- Closes the top of an air cylinder whose rod also comes out upward.
- Datum: barrel end z = 0, up positive, on the cylinder axis.
- Barrel: 95 mm square, 80 mm bore. Four M8 tie bolts on a 72 mm square.
- Rod 19.95 mm in diameter, in a bush 20 x 26 x 15 mm with an O-ring 19.5 x 2.5. Barrel seal: O-ring 85 x 2.
- The piston's rubber bumper, 40 mm across, must stop at z = -5.
- A stop nut, 34 mm across with a 20.5 mm hole, lands at z = 20 with up to 3,770 N.
- A guard with a flange 50 mm across and 5 mm thick sits round the nut; two M5 screws with washers 15 mm across, which overlap the flange, hold it, at (15, 26) and (-15, -26), counted to the right and to the rear.
- A bracket bolts on top with two M8, 36 mm to the left, 18 mm either side of centre.
- Air: G1/8 from the rear, 8 bar.
- Wet room; 150 a year.

The rod must run true to the bore, so the spigot, seal groove and bush seat are cut in one set-up. That makes this a milled piece, from 6061-T6, hard anodised.

It is 95 mm square and 25 mm thick. The spigot is 79.9 mm in diameter and 5 mm long, and its end is the bumper's stop. The bush sits 15 mm deep from there, with a 3.3 mm gland behind it for the rod's O-ring.

On top, a 50.2 mm recess, 5 mm deep, centres the guard. Its floor at z = 20 also takes the stop nut: 3,770 N on 578 mm² is 6.5 MPa.

Air comes in from the rear and turns down through a 6.6 mm hole, 26 mm off the axis. The bumper reaches only 20 mm, so it never covers the hole. At 8 bar the cap lifts with at most 5.0 kN, or 34 MPa in each M8 bolt. The bracket's threads are 14 mm deep.

CAD program (OpenSCAD, mm):

```openscad
// Upper cap, drawn upside down: from the barrel end, z points down and x to the left; y points to the rear.

$fn = 192;
eps = 0.01;

PITCH = [[4, 0.7], [5, 0.8], [6, 1], [8, 1.25], [10, 1.5], [12, 1.75]];
CLEAR = [[4, 4.5], [5, 5.5], [6, 6.6], [8, 9], [10, 11], [12, 13.5]];
PORT_D = 9.728;
PORT_DRILL = 8.8;
PORT_DEPTH = 9;
LEAD = 0.5;  // lead-in chamfer
BOX_W = 95;
BOX_R = 10;
BOX_CHAMFER = 2;
TIE_BOLTS = 72;
CAP_T = 25;
SPIGOT_D = 79.9;
SPIGOT_H = 5;
SEAL_GROOVE = [84, 89.6];
SEAL_GROOVE_DEPTH = 1.6;
ROD_HOLE = 20.5;
ROD_BUSH_D = 26;
ROD_BUSH_L = 15;
ROD_GLAND_D = 24.2;
ROD_SEAL_ROOM = 3.3;
AIR_WAY_D = 6.6;
AIR_WAY_Y = 26;
GUARD_RECESS = 5;
GUARD_FLANGE_D = 50;
GUARD_SCREWS = [for (k = [-1, 1]) [k * 15, k * 26]];
STAY_SCREW_Y = 18;
BACK = [-90, 0, 0];
DOWN = [180, 0, 0];

// A bore from z = 0 down to -depth.
module hole(d, depth) {
    translate([0, 0, -depth])
        cylinder(h = depth + eps, d = d);
}

module tapped(size, depth) {
    pitch = lookup(size, PITCH);
    hole(size, depth);
    hole(size - pitch, depth + 3 * pitch);
}

// A fitting bore with its lead-in.
module seat(d, depth) {
    hole(d, depth);
    translate([0, 0, -LEAD])
        cylinder(h = LEAD + eps, r1 = d / 2, r2 = d / 2 + LEAD + eps);
}

module port() {
    hole(PORT_D, PORT_DEPTH);
    hole(PORT_DRILL, PORT_DEPTH + 3);
}

// The square body below z = 0, chamfered around its outer end.
module body() {
    c = BOX_W / 2 - BOX_R;
    hull()
        for (x = [-c, c], y = [-c, c])
            translate([x, y, -CAP_T]) {
                cylinder(h = BOX_CHAMFER, r1 = BOX_R - BOX_CHAMFER, r2 = BOX_R);
                translate([0, 0, BOX_CHAMFER])
                    cylinder(h = CAP_T - BOX_CHAMFER, r = BOX_R);
            }
}

module spigot() {
    rotate_extrude()
        polygon([
            [0, -1],
            [SPIGOT_D / 2, -1],
            [SPIGOT_D / 2, SPIGOT_H - LEAD],
            [SPIGOT_D / 2 - LEAD, SPIGOT_H],
            [0, SPIGOT_H]
        ]);
}

module seal_groove() {
    translate([0, 0, -SEAL_GROOVE_DEPTH])
        linear_extrude(SEAL_GROOVE_DEPTH + eps)
            difference() {
                circle(d = SEAL_GROOVE[1]);
                circle(d = SEAL_GROOVE[0]);
            }
}

// Bush seat, rod hole and air port.
module cylinder_cap_bores() {
    translate([0, 0, SPIGOT_H]) {
        seat(ROD_BUSH_D, ROD_BUSH_L);
        hole(ROD_GLAND_D, ROD_BUSH_L + ROD_SEAL_ROOM);
        hole(ROD_HOLE, SPIGOT_H + CAP_T + eps);
    }
    translate([0, AIR_WAY_Y, SPIGOT_H])
        hole(AIR_WAY_D, SPIGOT_H + CAP_T / 2 + AIR_WAY_D / 2 + 1);
    translate([0, BOX_W / 2, -CAP_T / 2])
        rotate(BACK) {
            port();
            hole(lookup(5, CLEAR), BOX_W / 2 - AIR_WAY_Y);
        }
}

difference() {
    union() {
        body();
        spigot();
    }
    seal_groove();
    cylinder_cap_bores();
    for (x = [-1, 1], y = [-1, 1])
        translate([x * TIE_BOLTS / 2, y * TIE_BOLTS / 2, 0])
            hole(lookup(8, CLEAR), CAP_T + eps);
    translate([0, 0, -CAP_T])
        rotate(DOWN)
            seat(GUARD_FLANGE_D + 0.2, GUARD_RECESS);
    for (p = GUARD_SCREWS)
        translate([-p[0], p[1], -CAP_T])
            rotate(DOWN)
                tapped(5, 12.5);
    for (y = [-STAY_SCREW_Y, STAY_SCREW_Y])
        translate([TIE_BOLTS / 2, y, -CAP_T])
            rotate(DOWN)
                tapped(8, 14);
}
```
